Design the turning platform that carries a 9 g servo, shaft down, on a desk camera stand; 50 are needed a year, for indoor use. Take the pan axis and the plane under the servo's ears as datum. The case is 22.8 × 12.2 mm with its middle 5.3 mm behind the axis; its gear cover reaches 4.3 mm below the plane and an 11.6 mm collar 8.3 mm. The ears are 2.5 mm thick, with holes 8.6 mm ahead of the axis and 19.2 mm behind it for the 2 × 8 mm tapping screws supplied. Below stands a fixed 24 mm ring, its top 11.3 mm under the plane, on a plate 15.2 mm under it. The platform turns 90° each way round that ring and must lean on ring and plate when the camera, 21 mm above the plane, is pushed with 20 N. Two servo leads must pass down behind the axis, each with a 7.9 × 2.6 mm plug; a lead is 1.1 mm thick.

Two jobs meet here: a flat seat for the ears, and a skirt that reaches down to the ring. PLA printed deck down gives the seat the bed's flatness and leaves the skirt open upward.

- The drum is 29 mm across with a 25 mm bore, 0.5 mm a side round the ring. At 14.6 mm high it stops 0.6 mm above the plate.
- The servo's window is 23.3 × 12.7 mm. Where it cuts the drum's wall it closes in a 45° gable, which prints without support.
- The ear screws reach 5.5 mm into the print. The deck is 4.8 mm thick, so the rear screw gets a boss 6.4 mm deep; the front one enters the drum's 7 mm roof. Both pilots are drilled to 1.6 mm.
- A slot of 8.6 × 4 mm beside the window passes a plug next to a lead already in place (2.6 + 1.1 = 3.7 mm). The lower edge that the leads are drawn over is chamfered.

CAD program (CadQuery, mm):

```python
"""Turret. The deck's top lies on z = 0."""

import math

import cadquery as cq

LEAD_IN, MOUTH = 0.4, 0.3  # chamfers on spigots and bores, and on thin-walled pockets
SERVO_L = 22.8
SERVO_W = 12.2
SERVO_NOSE = 6.1  # axis to the nearer end
SERVO_MID = SERVO_NOSE - SERVO_L / 2
EAR_PITCH = 27.8
EAR_HOLES = [(SERVO_MID + side * EAR_PITCH / 2, 0) for side in (1, -1)]
SCREW_PILOT = 1.6
BASE_T = 4
DRUM_D, DRUM_GAP, DRUM_WALL = 29, 0.6, 2
DECK_Z, DECK_T = 19.2, 4.8
TAIL_L, TAIL_R = 23.5, 8.5
WINDOW_PLAY = 0.25
DRUM_ROOF = 7  # thick enough for the front ear screw
BOSS_D, BOSS_DEPTH = 6, 6.4  # the same for the rear one
PASSAGE_EASE = 0.6  # the edge that the leads are drawn over
PASSAGE_L, PASSAGE_W, PASSAGE_AT, PASSAGE_RUN_OUT = 8.6, 4, (-15, 9.6), 3  # passes a servo plug beside a lead
DRUM_BORE = DRUM_D - 2 * DRUM_WALL

height, half = DECK_Z - BASE_T - DRUM_GAP, SERVO_W / 2 + WINDOW_PLAY
deck = (
    cq.Workplane("XY")
    .center(-TAIL_L / 2, 0)
    .rect(TAIL_L, DRUM_D)
    .extrude(-DECK_T)
    .edges("|Z and <X")
    .fillet(TAIL_R)
)
drum = cq.Workplane("XY").circle(DRUM_D / 2).extrude(-height)
boss = cq.Workplane("XY").center(*EAR_HOLES[1]).circle(BOSS_D / 2).extrude(-BOSS_DEPTH)
turret = deck.union(drum).union(boss)

# Bore over the base's ring
bore = cq.Workplane("XY", origin=(0, 0, -DRUM_ROOF)).circle(DRUM_BORE / 2).extrude(-height)
turret = turret.cut(bore).faces("<Z").edges(cq.selectors.RadiusNthSelector(0)).chamfer(LEAD_IN)

# Window for a 9 g micro servo's gear cover and collar; its gable lets the drum's wall close without support
window = (
    cq.Workplane("YZ", origin=(SERVO_MID, 0, 0))
    .polyline([(-half, 0), (-half, -DECK_T), (0, -DECK_T - half), (half, -DECK_T), (half, 0)])
    .close()
    .extrude(SERVO_L / 2 + WINDOW_PLAY, both=True)
)
recess = (
    cq.Workplane("XY")
    .center(SERVO_MID, 0)
    .rect(SERVO_L + 2 * WINDOW_PLAY, 2 * half)
    .extrude(-DRUM_ROOF)
    .intersect(cq.Workplane("XY").circle(DRUM_BORE / 2).extrude(-DRUM_ROOF))
)
mouth = cq.selectors.BoxSelector(
    (SERVO_MID - SERVO_L / 2 - 1, -half - 1, -0.1),
    (SERVO_MID + SERVO_L / 2 + 1, half + 1, 0.1),
    boundingbox=True,
)
turret = turret.cut(window).cut(recess).faces(">Z").edges(mouth).chamfer(MOUTH)

# Wire passage
passage = cq.Workplane("XY").center(*PASSAGE_AT).rect(PASSAGE_L, PASSAGE_W).extrude(-DECK_T)
inset = 2 * PASSAGE_RUN_OUT * math.tan(math.radians(25))
run_out = (
    cq.Workplane("XY", origin=(*PASSAGE_AT, -DECK_T))
    .rect(PASSAGE_L, PASSAGE_W)
    .workplane(offset=-PASSAGE_RUN_OUT)
    .rect(PASSAGE_L - inset, PASSAGE_W - inset)
    .loft()
)
turret = (
    turret.cut(passage)
    .cut(run_out)
    .edges(cq.selectors.NearestToPointSelector((PASSAGE_AT[0] - PASSAGE_L / 2, PASSAGE_AT[1], -DECK_T)))
    .chamfer(PASSAGE_EASE)
)
screws = cq.Workplane("XY").pushPoints(EAR_HOLES).circle(SCREW_PILOT / 2).extrude(-DRUM_ROOF)

result = turret.cut(screws)
```
